Design the iron of a three-phase stator that stands still inside a turning ring of magnets.

The ring has eight poles, 64 mm inside diameter and 40 mm length. Expect about 0.33 T in the air gap. At 2,880 rpm the field alternates at 192 Hz. The iron sits on an aluminium tube of 25.95 mm diameter, against a shoulder of 29 mm; the tube is 39 mm long from there. Tube and iron may be 0.08 mm out of centre, and the gap should stay between 0.4 and 1.0 mm.

Coils are wound straight onto the part by a needle, over plastic liners about 1 mm thick. The reaction torque is 0.56 N m. Some moist air passes by. Annual need: 20,000.

An alternating field calls for thin sheet: 72 laminations of M400-50A, 0.5 mm each, make a 36 mm stack. They are punched and interlocked in one die, then varnished against rust, except on the seats.

An outside diameter of 62.4 mm sets the gap at 0.8 mm, so 0.08 mm of error changes it by a tenth. Twelve teeth for eight poles give every tooth its own coil, four a phase, with short end turns.

Each tooth gathers the field of 16.3 mm of circumference. At 3.6 mm wide it carries 0.33 × 16.3 / 3.6 = 1.5 T, which this steel still takes well. The 3 mm yoke carries half of a tooth's flux, about 0.9 T. Parallel teeth keep that level even, and slot mouths of 2.4 mm admit the needle.

The 26 mm bore is bonded to the tube. The torque makes 43 N there, over 2,900 mm²: next to nothing.

The part in CadQuery (millimetres):

```python
"""Stator core."""

from math import cos, radians, sin, tan
import cadquery as cq

CUP_D = 78
CUP_T = 2
MAGNET_T = 5
SLOTS = 12
CORE_L = 36
CORE_BORE = 26
AIR_GAP = 0.8
YOKE_R, SHOE_R, TOOTH_W, SLOT_MOUTH = 16, 29, 3.6, 2.4
CORE_D = CUP_D - 2 * (CUP_T + MAGNET_T + AIR_GAP)


def slot_corners(inset):
    """A winding slot about the X axis, between two parallel teeth."""
    half = radians(180 / SLOTS)
    floor, flank, shoe = YOKE_R + inset, TOOTH_W / 2 + inset, SHOE_R - inset
    side = [
        (floor, floor * tan(half) - flank / cos(half)),
        (shoe * cos(half) + flank * sin(half), shoe * sin(half) - flank * cos(half)),
    ]
    return [*[(x, -y) for x, y in side], (shoe / cos(half), 0), *side[::-1]]


slot = (
    cq.Workplane("XY")
    .polyline(slot_corners(0))
    .close()
    .extrude(CORE_L)
    .union(cq.Workplane("XY").center(SHOE_R, 0).rect(YOKE_R, SLOT_MOUTH).extrude(CORE_L))
)

core = cq.Workplane("XY").circle(CORE_D / 2).circle(CORE_BORE / 2).extrude(CORE_L)
for i in range(SLOTS):
    core = core.cut(slot.rotate((0, 0, 0), (0, 0, 1), (i + 0.5) * 360 / SLOTS))

result = core
```
